A drone lifts a line robot by the head on top of its mast. That head also houses the satellite positioning receiver. Heights count from the mast's top face.

- Drone claw: grips a 45 degree flare from 52 mm across at height 0 to 84 mm at 16, with a rim up to 20.
- Mast: top face 44 × 24, with two M5 threads 13.5 deep at ±13 from the centre along its length. A central 6 mm bore brings up the receiver's lead and plug. O-rings in the mast seal round the bore and both threads.
- Receiver: 34 across, 7 high, self-adhesive; it must face the sky through a plastic lid.
- Lid: 68 across, 3 thick, with four 3.4 holes on a 53 mm circle. Its top lies flush with the rim.
- Load: 580 N upward from the claw.
- Rain and ice, -10 to +60 °C, IP65.
- 150 needed each year.

The claw fixes the outside, which is round, so the part is turned from 6061-T6, hollow side first. The inside is stepped. A 68.2 recess, 3 deep, takes the lid flush. Below it a room 40 across and 7.5 deep holds the receiver with 0.5 mm over it.

The mast screws go in from this room, so the lid covers them. Their counterbores leave 4.2 mm of metal under each head. At 290 N a screw, the shear round an 8.5 mm head is 290 / (π × 8.5 × 4.2) = 2.6 MPa, so the floor needs no more thickness.

An O-ring groove of 42 mm inside diameter, 2.2 wide and 1.15 deep, surrounds the room. The four M3 lid threads lie outside it, so water in a screw hole stays outside the seal. They are blind, in the thick part of the flare. The central hole is 6 mm, like the mast's, so the lead's plug passes.

The part in CadQuery (millimetres):

```python
"""Mast cone. The flared head that the drone's claw grips; the positioning receiver lies in it."""

import cadquery as cq

LEAD = 0.5  # lead-in chamfer of seats and pilots
GROOVE_W = 2.2
GROOVE_DEEP = 1.15
PITCH = {2: 0.4, 3: 0.5, 4: 0.7, 5: 0.8, 6: 1, 8: 1, 10: 0.75, 12: 1.5, 16: 1.5}  # ISO metric; from M8 on the fine threads of sensors, sockets and glands
CLEAR = {2: 2.4, 3: 3.4, 4: 4.5, 5: 5.5, 6: 6.6}  # ISO 273, medium
SINK = {3: (6, 3.3), 4: (7.5, 4.3), 5: (9, 5.3)}  # counterbores for ISO 4762 heads
MAST_WAY = 6
CONE_D, CONE_FOOT_D, CONE_H, CONE_RIM = 84, 52, 20, 4
CONE_ROOM, CONE_SCREW_X, CONE_RING_D = (40, 7.5), 13, 42
RADOME_D, RADOME_T, RADOME_PCD = 68, 3, 53
SIDES = (1, -1)


def tap_runout(d):
    """How much deeper than its thread a blind hole is drilled."""
    return 2 * PITCH[d]


def lathe(points):
    """A body of revolution about Z through (radius, z)."""
    return cq.Workplane("XZ").polyline(points).close().revolve(360, (0, 0, 0), (0, 1, 0))


def ring_groove(bore, z):
    """The groove of a face O-ring, sunk down from height z."""
    return cq.Workplane("XY", origin=(0, 0, z)).circle(bore / 2 + GROOVE_W).circle(bore / 2).extrude(-GROOVE_DEEP)


CONE_SEAT = CONE_H - RADOME_T
CONE_FLOOR = CONE_SEAT - CONE_ROOM[1]

seat = RADOME_D / 2 + 0.1
cone = lathe([
    (MAST_WAY / 2, 0),
    (CONE_FOOT_D / 2, 0),
    (CONE_D / 2, CONE_H - CONE_RIM),
    (CONE_D / 2, CONE_H - 1.5),
    (CONE_D / 2 - 1.5, CONE_H),
    (seat + LEAD, CONE_H),
    (seat, CONE_H - LEAD),
    (seat, CONE_SEAT),
    (CONE_ROOM[0] / 2, CONE_SEAT),
    (CONE_ROOM[0] / 2, CONE_FLOOR),
    (MAST_WAY / 2, CONE_FLOOR),
])
cone = cone.cut(ring_groove(CONE_RING_D, CONE_SEAT))

# cone screws
cone = (
    cone.copyWorkplane(cq.Workplane("XY", origin=(0, 0, CONE_FLOOR)))
    .pushPoints([(s * CONE_SCREW_X, 0) for s in SIDES])
    .cboreHole(CLEAR[5], *SINK[5])
)

# radome screws: M3 threads, 6 deep, with the tap drill running on below
cone = (
    cone.copyWorkplane(cq.Workplane("XY", origin=(0, 0, CONE_SEAT)))
    .polarArray(RADOME_PCD / 2, 45, 360, 4)
    .cboreHole(3 - PITCH[3], 3, 6, 6 + tap_runout(3))
)

result = cone
```
